- Case of a right-angle reducer: carries a worm above its gear, holds the oil and sheds 186 W. 1,000 a year.
- Datum: x along the worm, y along the gear shaft, both from the middle; z up.
- Gear axis z = 85. Carriers seat at y = ±46: spigot 92, flange 124, four 5/16-18 screws on a 107 circle, on the centre lines, reaching 12.1 mm deep.
- Worm axis z = 135.8. Carriers seat at x = ±63.5: spigot 54, flange 86, four such screws on a 70 circle at 45°, reaching 13.7 mm deep. Their bearings, above the oil, are fed through 4 mm spigot holes 2.5 inside the seat.
- Gear, 86 across, enters through its bore.
- Feet grip y = ±53 with 3/8 in bolts at x = ±49, z = 211: 15.7 kN each. A spare pair of holes at z = 11 takes no through bolts.
- Nameplate 76 × 54 at z = 215, held by four 2 × 5 drive pins on a 69 × 47 grid.
- End ports (y, z): 3/8 NPT (-22, 187); 1/4 NPT (0, 82), (22, 32). Front port: 1/4 NPT, x = 41.5, z = 143.

The case needs a closed room with oil ways inside, so I sand cast it in grey iron on one core. The mould parts at x = 0 and draws along x with 1° of draft. Three fins on each side run the same way and stand 15 mm proud to shed heat.

Walls are 6.5 mm, though draft thins the side walls to 5.6 mm where they meet the end walls, with bosses behind the carrier screws for thread depth. Each pair of bores is finished in one pass, so the two carriers of a shaft line up. The 92 mm bore clears the gear by 3 mm all round.

For the worm bearings, the roof slopes from a ridge at z = 207 to eaves at 197 and sheds thrown oil into a trough on each end wall. A 6.6 mm hole drilled from the end face taps the trough, and a slot 5 mm deep leads down to the spigot's hole.

The foot bolts would squeeze the upper bars together, so a cast strut runs between them. Seats, bar faces and nameplate pad carry 2 to 4 mm of stock for milling.

The part in build123d (millimetres):

```python
"""Housing."""

from functools import cache
from build123d import *

CENTRES = 50.8
GEAR_Z = 85
WORM_Z = GEAR_Z + CENTRES
WORM_FACE, GEAR_FACE = 63.5, 46  # carrier faces, from the middle
WORM_BORE, GEAR_BORE = 54, 92
THICK, MEDIUM, THIN = 0.25, 0.13, 0.08  # shim leaves of 0.010, 0.005 and 0.003 in
SHIM = THICK + MEDIUM + THIN
UNC_5_16 = (7.94, 1.411)
NPT_1_4, NPT_3_8 = (13.4, 1.411), (16.8, 1.411)  # tapped with a 1:16 taper, and drawn plain at the middle of the engaged length
DRAFT, STOCK, BLEND, SMALL_BLEND = 1, 3, 3, 2
BODY_X, BODY_Y, BODY_LOW, BODY_TOP, BODY_R, TOP_R, EDGE_R = 58, 37, 14, 205.5, 20, 6, 4
WALL, EAVES_Z, RIDGE_Z, EAVES_R = 6.5, 197, 207, 8
COLLAR_X, BOSS_X, BOSS_Y, BOSS_R = 46, 41.5, 26, 8  # collars round the worm bores and bosses behind the carrier screws
BAR_X, BAR_IN, BAR_OUT, BAR_H, BAR_R = 61, 33, 53, 22, 9.5
BAR_Z, BOLT_X, BOLT_HOLE = (11, 211), 49, 9.9
FIN_X, FIN_Y, FIN_Z, FIN_PITCH, FINS = 51.5, 52, 159.5, 14.5, 3
FIN_ROOT_Y, FIN_ROOT, FIN_TIP, FIN_R, FIN_EDGE = 31, 8, 5.6, 6, 1.5
PAD_X, PAD_W, PAD_Z = 40, 58, 215
STRUT_X, STRUT_Z, GUSSET_Y, GUSSET_Z, GUSSET_RISE = 42.5, 214, 44, 195, 7  # they brace the upper bars against the foot bolts
PORT_Y, FILL_Z, LEVEL_Z, DRAIN_Z = 22, 187, 82, 32
FILL_BOSS, SMALL_BOSS = 25, 21
BOSS_WEB, DRUM_WEB = (17, 175), (28, 44)  # webs close the crevices above the barrel and under the drum
TAP_DRILL, TAP_LEAD = 6.6, 2.2
TROUGH_X, TROUGH_Z, TROUGH_LIP, TROUGH_WALL = 29, 162, 176, 5
FEED_R = 35
FEED_DEPTH = 19
FEED_SLOT = 6
SLOT_DEPTH = 5
FILL_PORTS, LEVEL_PORTS, DRAIN_PORTS = ([(side, y, z) for side in (1, -1)] for y, z in ((-PORT_Y, FILL_Z), (0, LEVEL_Z), (PORT_Y, DRAIN_Z)))
SIDE_PORT, SPOT_D = (41.5, -41, 143), 16
LEVEL_SPOT_D, LEVEL_SINK = 20, 2.5
PORT_DRILL = {NPT_1_4: 11.1, NPT_3_8: 14.75}  # for 7/16 and 37/64 in
PORT_TAP, PORT_DEPTH = 17.5, 21  # a taper tap's tip is this deep when its gauge plane is at the mouth
WORM_BEARING = dict(bore=25, od=47, width=15, cone=15, cup=11.5, rollers=19, roller=5.2, race=15.996, lean=13.995, apex=-65.17, reach=74.429)
GEAR_BEARING = dict(bore=30, od=62, width=17.25, cone=16, cup=14, rollers=16, roller=7.5, race=13.856, lean=11.927, apex=-100.123, reach=111.295)
SCREWS = 4
WORM_CARRIER = dict(d=86, flange=8, circle=70, start=45, seal=38, shaft=20,
                    screw=22.2, bore=WORM_BORE, play=0.02, spigot=18, hub=None, cup_z=-6, shoulder=42, floor=2, bearing=WORM_BEARING)
GEAR_CARRIER = dict(d=124, flange=6.5, circle=107, start=0, seal=52, shaft=30,
                    screw=19.05, bore=GEAR_BORE, play=0.01, spigot=6, hub=76, cup_z=1, shoulder=55, floor=4, bearing=GEAR_BEARING)
PIN_GRID = (69, 47)
PIN_D = 2
PIN_L = 5
ON_BASE = (Align.CENTER, Align.CENTER, Align.MIN)


def turned(outline):
    """A solid of revolution about z from corners (radius, z) or (radius, z, fillet)."""
    with BuildPart() as solid:
        with BuildSketch(Plane.XZ) as section:
            Polygon(*[corner[:2] for corner in outline], align=None)
            for r, z, radius in (corner for corner in outline if len(corner) == 3):
                fillet(section.vertices().sort_by_distance((r, z))[0], radius)
        revolve(axis=Axis.Z)
    return solid.part


def drawn_block(y0, y1, z0, z1, length, low_r, top_r, edge_r):
    """A drafted block from the parting along +x, with a rounded end and eased side edges."""
    with BuildPart() as block:
        with BuildSketch(Plane.YZ), Locations(((y0 + y1) / 2, (z0 + z1) / 2)):
            Rectangle(y1 - y0, z1 - z0)
        extrude(amount=length, taper=DRAFT)
        for z, radius in ((z0, low_r), (z1, top_r)):
            fillet(block.edges().filter_by(Axis.Y).sort_by_distance((length, y0, z))[0], radius)
        sides = block.faces().sort_by(Axis.Y)
        fillet([e for e in sides[0].edges() + sides[-1].edges() if e.center().X > 1], edge_r)
    return block.part


def fin():
    with BuildPart() as rib:
        with BuildSketch(Plane.YZ):
            Polygon((FIN_ROOT_Y, -FIN_ROOT / 2), (FIN_Y, -FIN_TIP / 2), (FIN_Y, FIN_TIP / 2), (FIN_ROOT_Y, FIN_ROOT / 2), align=None)
        extrude(amount=FIN_X, taper=DRAFT)
        fillet(rib.edges().group_by(Axis.X)[-1].sort_by(Axis.Y)[-1], FIN_R)
        fillet([e for e in rib.edges() if e.center().X > 1 and e.center().Y > BODY_Y and abs(e.center().Z) > 1], FIN_EDGE)
    return rib.part


def blended(base, feature, radius):
    """A feature joined to the half casting, with a fillet along its root."""
    with BuildPart() as joined:
        add(base)
        add(feature)
        fillet([e for e in joined.edges(Select.NEW) if e.center().X > 0.5], radius)
    return joined.part


@cache
def housing_outside():
    """The outside of the casting, with stock on the faces that are machined."""
    end = Plane.YZ.offset(WORM_FACE + STOCK)
    body = drawn_block(-BODY_Y, BODY_Y, BODY_LOW, BODY_TOP, BODY_X, BODY_R, TOP_R, EDGE_R)
    bars = [drawn_block(BAR_IN, BAR_OUT + STOCK, z - BAR_H / 2, z + BAR_H / 2, BAR_X, BAR_R, BAR_R, STOCK) for z in BAR_Z]
    strut = drawn_block(-GUSSET_Y, GUSSET_Y, BODY_TOP - EDGE_R, STRUT_Z, STRUT_X, SMALL_BLEND, SMALL_BLEND, 1)
    fins = [Pos(Z=FIN_Z + k * FIN_PITCH) * fin() for k in range(FINS)]
    with BuildPart() as barrel:
        with BuildSketch(end), Locations((0, WORM_Z)):
            Circle(WORM_CARRIER["d"] / 2)
        extrude(amount=-end.origin.X, taper=-DRAFT)
    with BuildPart() as drum:
        with BuildSketch(Plane.YZ), Locations((0, GEAR_Z)):
            Rectangle(2 * (GEAR_FACE + STOCK + 1), 2 * GEAR_Z)
        extrude(amount=end.origin.X, taper=DRAFT)
        with Locations((0, 0, GEAR_Z)):
            Cylinder(GEAR_CARRIER["d"] / 2, 200, rotation=(90, 0, -90), mode=Mode.INTERSECT)
    with BuildPart() as bosses:
        with BuildSketch(end):
            for z, d in ((FILL_Z, FILL_BOSS), (DRAIN_Z, SMALL_BOSS)):
                with Locations((PORT_Y, z)):
                    Circle(d / 2)
        extrude(amount=-20, taper=-DRAFT)
    rounds = blended(blended(body, barrel.part, BLEND), drum.part, BLEND)
    pieces = [blended(rounds, fins, SMALL_BLEND), blended([blended(body, bosses.part, SMALL_BLEND), strut], bars, SMALL_BLEND)]
    with BuildPart() as casting:
        add(pieces)
        with BuildSketch(Plane.YZ), Locations((0, PAD_Z + STOCK)):  # nameplate pad
            Rectangle(PAD_W, 12, align=(Align.CENTER, Align.MAX))
        extrude(amount=PAD_X, taper=DRAFT)
        with BuildSketch(Plane.YZ):  # gusset from the top fin to the bar
            low, high = FIN_Z + (FINS - 1) * FIN_PITCH, GUSSET_Z + GUSSET_RISE
            Polygon((FIN_ROOT_Y, low), (GUSSET_Y, low), (GUSSET_Y, GUSSET_Z), (GUSSET_Y + GUSSET_RISE, high), (FIN_ROOT_Y, BODY_TOP), align=None)
        extrude(amount=FIN_X, taper=DRAFT)
        with BuildSketch(end), Locations(BOSS_WEB):
            Circle(WALL)
        extrude(amount=-12, taper=-DRAFT)
        with BuildSketch(Plane.YZ), Locations((0, BAR_H + 3)):
            Rectangle(2 * DRUM_WEB[1], 14)
        extrude(amount=DRUM_WEB[0], taper=DRAFT)
        split(bisect_by=Plane.ZX)
        mirror(about=Plane.ZX)
        mirror(about=Plane.YZ)
    return casting.part


def inner_boss(r, height):
    """A boss with its top on z = 0 and a foot that flares into the wall."""
    return turned([(0, 0), (r, 0, SMALL_BLEND), (r + 0.5, height - 2), (r + 6.5, height + 4), (0, height + 4)])


@cache
def housing_core():
    """The oil room and the two cored bores."""
    x, y, low = BODY_X - WALL, BODY_Y - WALL, BODY_LOW + WALL
    gear_boss, worm_boss, collar = inner_boss(BOSS_R, y - BOSS_Y), inner_boss(BOSS_R, x - BOSS_X), inner_boss(WORM_BORE / 2 + WALL, x - COLLAR_X)
    with BuildPart() as core:
        with BuildSketch(Plane.XZ) as room:
            Polygon((-x, low), (x, low), (x, EAVES_Z), (0, RIDGE_Z), (-x, EAVES_Z), align=None)
            fillet(room.vertices().sort_by(Axis.Y)[2:], EAVES_R)
            fillet(room.vertices().sort_by(Axis.Y)[:2], BODY_R - WALL)
        extrude(amount=y, both=True)
        fillet(core.edges().filter_by(Plane.XZ), EDGE_R)
        with BuildSketch(Plane.XZ) as troughs:
            inside, bed = TROUGH_X + TROUGH_WALL, TROUGH_Z + TROUGH_WALL
            Polygon((TROUGH_X, TROUGH_Z), (BODY_X, TROUGH_Z), (BODY_X, bed), (inside, bed), (inside, TROUGH_LIP), (TROUGH_X, TROUGH_LIP), align=None)
            fillet(troughs.vertices(), SMALL_BLEND)
            mirror(about=Plane.YZ)
        extrude(amount=BODY_Y, both=True, mode=Mode.SUBTRACT)
        for side in (-1, 1):
            with Locations(Pos(Z=low - GEAR_Z) * gear_face(side, BOSS_Y - GEAR_FACE)):  # runs the lowest boss into the floor
                add(gear_boss, mode=Mode.SUBTRACT)
            with Locations(gear_face(side, BOSS_Y - GEAR_FACE)), screw_circle(GEAR_CARRIER):
                add(gear_boss, mode=Mode.SUBTRACT)
            with Locations(end_face(side, 0, WORM_Z, BOSS_X - WORM_FACE)), screw_circle(WORM_CARRIER):
                add(worm_boss, mode=Mode.SUBTRACT)
            with Locations(end_face(side, 0, WORM_Z, COLLAR_X - WORM_FACE)):
                add(collar, mode=Mode.SUBTRACT)
        with Locations(Pos(Z=GEAR_Z) * Rot(X=90)):
            Cylinder(GEAR_BORE / 2 - STOCK, 2 * BAR_OUT)
            Cylinder(GEAR_BORE / 2 + 0.3, 2 * BOSS_Y)  # lets the boring bar through
        with Locations(Pos(Z=WORM_Z) * Rot(Y=90)):
            Cylinder(WORM_BORE / 2 - STOCK, 2 * (WORM_FACE + STOCK))
            Cylinder(WORM_BORE / 2 + 0.3, 2 * COLLAR_X)
    return core.part


def end_face(side, y, z, out=0):
    """A place on the right (1) or left (-1) end of the housing, with z pointing outward."""
    return Pos(side * (WORM_FACE + out), y, z) * Rot(Y=90 * side)


def gear_face(side, out=0):
    """The back (1) or front (-1) carrier face, with z pointing outward."""
    return Pos(0, side * (GEAR_FACE + out), GEAR_Z) * Rot(X=-90 * side)


def screw_circle(carrier):
    return PolarLocations(carrier["circle"] / 2, SCREWS, carrier["start"])


def tapped_hole(d, drill, tap_depth, depth):
    return turned([(0, 0), (d / 2, 0), (d / 2, -tap_depth), (drill / 2, -tap_depth), (drill / 2, -depth), (0, -depth)])


def screw_depths(size):
    """How deep a carrier screw's hole is tapped and drilled."""
    tip = size["screw"] - size["flange"] - SHIM
    return round(tip + TAP_LEAD, 1), round(tip + 2 * TAP_LEAD, 1)


gear_screw, worm_screw = (tapped_hole(UNC_5_16[0], TAP_DRILL, *screw_depths(size)) for size in (GEAR_CARRIER, WORM_CARRIER))
small, large = (tapped_hole(thread[0], drill, PORT_TAP, PORT_DEPTH) for thread, drill in PORT_DRILL.items())
outside, core = housing_outside(), housing_core()
with BuildPart() as housing:
    add(outside)
    add(core, mode=Mode.SUBTRACT)
    Box(2 * WORM_FACE, 2 * BAR_OUT, 500, mode=Mode.INTERSECT)
    with Locations((0, 0, PAD_Z)):
        Box(2 * BODY_X, PAD_W + 2, 10, align=ON_BASE, mode=Mode.SUBTRACT)
    with Locations(gear_face(1), gear_face(-1)):
        Cylinder(GEAR_CARRIER["d"] / 2 + 0.5, 10, align=ON_BASE, mode=Mode.SUBTRACT)
        Hole(GEAR_BORE / 2, GEAR_FACE)
        with screw_circle(GEAR_CARRIER):
            add(gear_screw, mode=Mode.SUBTRACT)
    with Locations(end_face(1, 0, WORM_Z), end_face(-1, 0, WORM_Z)):
        Hole(WORM_BORE / 2, WORM_FACE)
        with screw_circle(WORM_CARRIER):
            add(worm_screw, mode=Mode.SUBTRACT)
    with Locations([end_face(side, 0, WORM_Z + FEED_R) * Rot(Z=90 - 90 * side) for side in (1, -1)]):  # oil feeds
        Hole(TAP_DRILL / 2, FEED_DEPTH)
        Box(FEED_R, FEED_SLOT, SLOT_DEPTH, align=(Align.MIN, Align.CENTER, Align.MAX), mode=Mode.SUBTRACT)
    with Locations([end_face(*port) for port in FILL_PORTS]):
        add(large, mode=Mode.SUBTRACT)
    with Locations(Pos(SIDE_PORT) * Rot(X=90)):
        Cylinder(SPOT_D / 2, 10, align=ON_BASE, mode=Mode.SUBTRACT)
        add(small, mode=Mode.SUBTRACT)
    with Locations([end_face(*port, -LEVEL_SINK) for port in LEVEL_PORTS]):
        Cylinder(LEVEL_SPOT_D / 2, 10, align=ON_BASE, mode=Mode.SUBTRACT)
        add(small, mode=Mode.SUBTRACT)
    with Locations([end_face(*port) for port in DRAIN_PORTS]):
        add(small, mode=Mode.SUBTRACT)
    with Locations(Plane.XZ), Locations([(x, z) for x in (-BOLT_X, BOLT_X) for z in BAR_Z]):
        Hole(BOLT_HOLE / 2)
    with Locations((0, 0, PAD_Z)), GridLocations(*PIN_GRID, 2, 2):
        Hole(PIN_D / 2, PIN_L + 1)

result = housing.part
```
